This lid holds the thrust bearing of a ball screw in its aluminium end block and closes the bore against dust.

Depths are from the block's outer face, which the lid must not pass. The block has a pocket 40.2 x 26.2 mm with 11.1 mm corner radii, 4.3 mm deep, and four M3 threads on 29 x 10 mm in its floor. From there a 24 mm bore leads down to the bearing, whose face lies 9.5 mm deep. Only the outer ring may be touched; it reaches from 19.5 to 24 mm in diameter, and the seal inside it is set back 0.5 mm. A locknut of 16 mm diameter turns in front of the bearing, and it and the screw's tail end 1.5 mm deep.

The screw can push the bearing outward with 2,540 N. The ring must stay clamped at any tolerance of bearing and block. Quantity: 600 a year.

The lid has to press on the ring, never bottom in the pocket. Bearings of this type may be 0.25 mm narrower than nominal, and block and lid add ±0.1 mm each. A 4 mm flange with a 5.5 mm spigot would fill the 9.5 mm down to the bearing, but leave only 0.3 mm under the flange. It could then bottom 0.15 mm too soon and leave the ring loose, and with a full-width bearing the lid could stand 0.2 mm proud of the block. So the flange is 3.5 mm thick in the 4.3 mm pocket, and the spigot below it is 5.8 mm long: together 9.3 mm, which sets the lid 0.2 mm below the block's face. That leaves 0.6 mm under the flange. At the worst 0.15 mm of it stays free, and the lid is at worst flush.

Because of that gap the flange bends between screws and spigot. I make it in steel, which bends a third as much as aluminium, and choose a free-cutting grade for milling. It is blackened against rust.

The spigot is 23.9 mm outside and 19 mm inside. The locknut turns in it with 1.5 mm to spare, and the ring is pressed over about 128 mm², which is 20 MPa at full thrust. The recess is 8.5 mm deep. A 0.8 mm floor closes the outside and stays 0.5 mm clear of the screw's tail, or 0.25 mm with the narrowest bearing. Four countersunk M3 screws take 635 N each, with their heads flush.

The part in FreeCAD (millimetres):

```python
"""Bearing lid. The outer face is z = 0; the spigot below it clamps the fixed bearing's outer ring."""

import FreeCAD as App
import Part
from FreeCAD import Vector

SIDES = (1, -1)
MOUTH = 0.3
CLEAR = {2.5: 2.9, 3: 3.4, 4: 4.5}
SINK = {2.5: 5.6, 3: 6.72}  # ISO 10642 heads
BLOCK_T = 28
FIXED_SHOULDER = 19
FIXED_D = 24
FIXED_W = 15
FIXED_Y = 3.5
LID_W, LID_H, LID_T, LID_R, LID_PLAY, LID_FLOOR = 40, 26, 3.5, 11, 0.1, 0.8
LID_DROP = 0.2  # of the outer face below the block's, so that the lid is at worst flush
LID_SPIGOT = BLOCK_T - LID_DROP - LID_T - FIXED_Y - FIXED_W  # holds the flange off the pocket's floor at any tolerance
LID_HOLES = (29, 10)
DOWN = Vector(0, 0, -1)


def grid(pitches, centre=(0, 0)):
    return [(centre[0] + s * pitches[0] / 2, centre[1] + e * pitches[1] / 2) for s in SIDES for e in SIDES]


flange = Part.makeBox(LID_W, LID_H, LID_T, Vector(-LID_W / 2, -LID_H / 2, -LID_T))
corners = [e for e in flange.Edges if abs(e.tangentAt(e.FirstParameter).z) > 0.99]
flange = flange.makeFillet(LID_R, corners)

spigot = Part.makeCylinder((FIXED_D - LID_PLAY) / 2, LID_SPIGOT, Vector(0, 0, -LID_T), DOWN)
spigot = spigot.makeChamfer(MOUTH, [min(spigot.Edges, key=lambda e: e.CenterOfMass.z)])
part = flange.fuse(spigot).removeSplitter()

part = part.cut(Part.makeCylinder(FIXED_SHOULDER / 2, LID_T + LID_SPIGOT, Vector(0, 0, -LID_FLOOR), DOWN))
for x, y in grid(LID_HOLES):
    part = part.cut(Part.makeCylinder(CLEAR[3] / 2, LID_T + LID_SPIGOT, Vector(x, y, 0), DOWN))
    part = part.cut(Part.makeCone(SINK[3] / 2, 0, SINK[3] / 2, Vector(x, y, 0), DOWN))

result = part
Part.show(result)
```
